Disinfectant must not run into a robot's base where its lamp column meets the steel deck, and this seal lies between them, right beside germicidal lamps. All sizes are from the column's axis. The column's wall is 95 mm out, and its inner contour comes in to 60.5 mm; it stands on six washers, 12 mm wide and 1.6 mm thick, at 87.5 mm radius, from 50° and every 60°. Six lamp holders, 26 mm wide, press on the seal at 83 mm radius, from 20°; each has a 10 mm tail and, in line with it square to the radius, two M3 screws 20 mm apart. Inside, cables rise through the middle, and a conduit grommet with a 28 mm lip sits at 62 mm, 110°. One per robot, 200 a year.

Germicidal light soon cracks ordinary rubber, so the seal is white silicone, which also bears disinfectants. Sheet of 2 mm is squeezed to the washers' 1.6 mm, a fifth of its thickness. The washers carry the column, so it can't crush the rubber or lean. Nothing stops the lamp holders in that way, as their own screws draw them down on the rubber: tighten these only until the holders' undersides are level with the washers' tops, 1.6 mm above the deck.

The ring is 194 mm across. That puts its edge 1 mm beyond the lamp holders, which reach 96 mm, and 2 mm beyond the column's wall. The 112 mm bore leaves 4.5 mm of rubber inside the column's innermost contour and keeps clear of the cables.

Holes of 12.6 mm go round the washers with 0.3 mm to spare, and leave 3.2 mm of rubber outside them. Only 1.2 mm of that lies under the column's wall and is squeezed, so this is the seal's narrowest place. A 31 mm slot opens from the bore to clear the conduit's grommet. With this many openings and so few pieces, laser cutting needs no tool.

The part in CadQuery (millimetres):

```python
"""Foot gasket. Lies under the column and the lower lamp holders, and seals all their holes in the deck."""

import math

import cadquery as cq

CLEAR = {3: 3.4, 4: 4.5, 5: 5.5, 6: 6.6}  # ISO 273, medium
GROMMET_LIP = 1.5
GROMMET_WALL = 2.5
LAMPS = 6
LAMP_R = 83
LAMP_ANGLE = 20
RIB_ANGLE = LAMP_ANGLE + 180 / LAMPS
PORT_R = 87.5
HOLDER_SCREWS = 20
HOLDER_TAIL = 10
GASKET_R, GASKET_BORE, GASKET_T = 97, 112, 2
FOOT_WASHER = (6.4, 12, 1.6)  # the column stands on six washers, which stop the gasket's squeeze at a fifth
CONDUIT_D = 20
CONDUIT_R = 62
CONDUIT_HOLE = CONDUIT_D + 2 * GROMMET_WALL

# Each lamp holder has a screw on either side of its tail
SCREW_R = math.hypot(LAMP_R, HOLDER_SCREWS / 2)
SCREW_ANGLE = math.degrees(math.atan2(HOLDER_SCREWS / 2, LAMP_R))

# The bore reaches out around the conduit's grommet
SLOT_W = CONDUIT_HOLE + 4 * GROMMET_LIP
conduit_slot = (
    cq.Workplane("XY")
    .center(CONDUIT_R / 2, 0)
    .slot2D(CONDUIT_R + SLOT_W, SLOT_W)
    .extrude(GASKET_T)
    .rotate((0, 0, 0), (0, 0, 1), RIB_ANGLE + 60)
)

gasket = (
    cq.Workplane("XY")
    .circle(GASKET_R)
    .circle(GASKET_BORE / 2)
    .polarArray(LAMP_R, LAMP_ANGLE, 360, LAMPS)
    .circle((HOLDER_TAIL + 0.4) / 2)
    .polarArray(SCREW_R, LAMP_ANGLE - SCREW_ANGLE, 360, LAMPS)
    .circle(CLEAR[3] / 2)
    .polarArray(SCREW_R, LAMP_ANGLE + SCREW_ANGLE, 360, LAMPS)
    .circle(CLEAR[3] / 2)
    .polarArray(PORT_R, RIB_ANGLE, 360, LAMPS)
    .circle(FOOT_WASHER[1] / 2 + 0.3)
    .extrude(GASKET_T)
    .cut(conduit_slot)
)

result = gasket
```
